Wanted: the loose ring that grips and seals a 15.88 mm copper tube in a compression joint, 300,000 a year, for water at 8.6 bar and 70 °C.

The tube stands in a 16 mm socket. At the socket's mouth a cone opens at 25° a side over 2 mm, to 17.9 mm. Facing it, the nut has a cone of the same angle and depth that ends in a 16.2 mm bore. The nut's thread leaves 19.2 mm clear inside. Its pitch is 1.41 mm, and the fitter turns it one and a quarter turns past finger tight, which brings the cones 1.8 mm closer.

The ring must slide on by hand, then hold for good. Fitters won't look which way round it goes.

The ring has to yield at its ends and stay stiff in the middle. Each end is a lip 0.3 mm thick, and from there a 16° bevel rises to an 18.3 mm belly. The bevel is flatter than the 25° cone, so the cone touches the lip first and bends it inward.

The 1.8 mm can drive both lips to the narrow ends of their cones, which closes each by 0.2 to 0.3 mm. The 16 mm bore leaves only 0.06 mm to the tube, so the rest goes into the grip. The belly is wider than the cone's mouth and stays outside it.

At 7.5 mm long there is room for both bevels, nearly 3 mm each, and a short cylinder between them. Both ends are alike, so it fits either way round. It is turned and parted from annealed C260 tube, soft enough to swage, and tumbled.

The part in CadQuery (millimetres):

```python
"""Inlet sleeve."""

from math import radians, tan
import cadquery as cq

socket, sleeve_d, sleeve_length = 16, 18.3, 7.5
SLEEVE_LIP, SLEEVE_ANGLE = 0.3, 16


def slope(angle):
    return tan(radians(angle))


# A bevel from each lip up to the belly.
lip, belly = socket / 2 + SLEEVE_LIP, sleeve_d / 2
bevel = (belly - lip) / slope(SLEEVE_ANGLE)

sleeve = (
    cq.Workplane("XZ")
    .polyline([
        (socket / 2, 0),
        (lip, 0),
        (belly, bevel),
        (belly, sleeve_length - bevel),
        (lip, sleeve_length),
        (socket / 2, sleeve_length),
    ])
    .close()
    .revolve(360, (0, 0, 0), (0, 1, 0))
)

result = sleeve
```
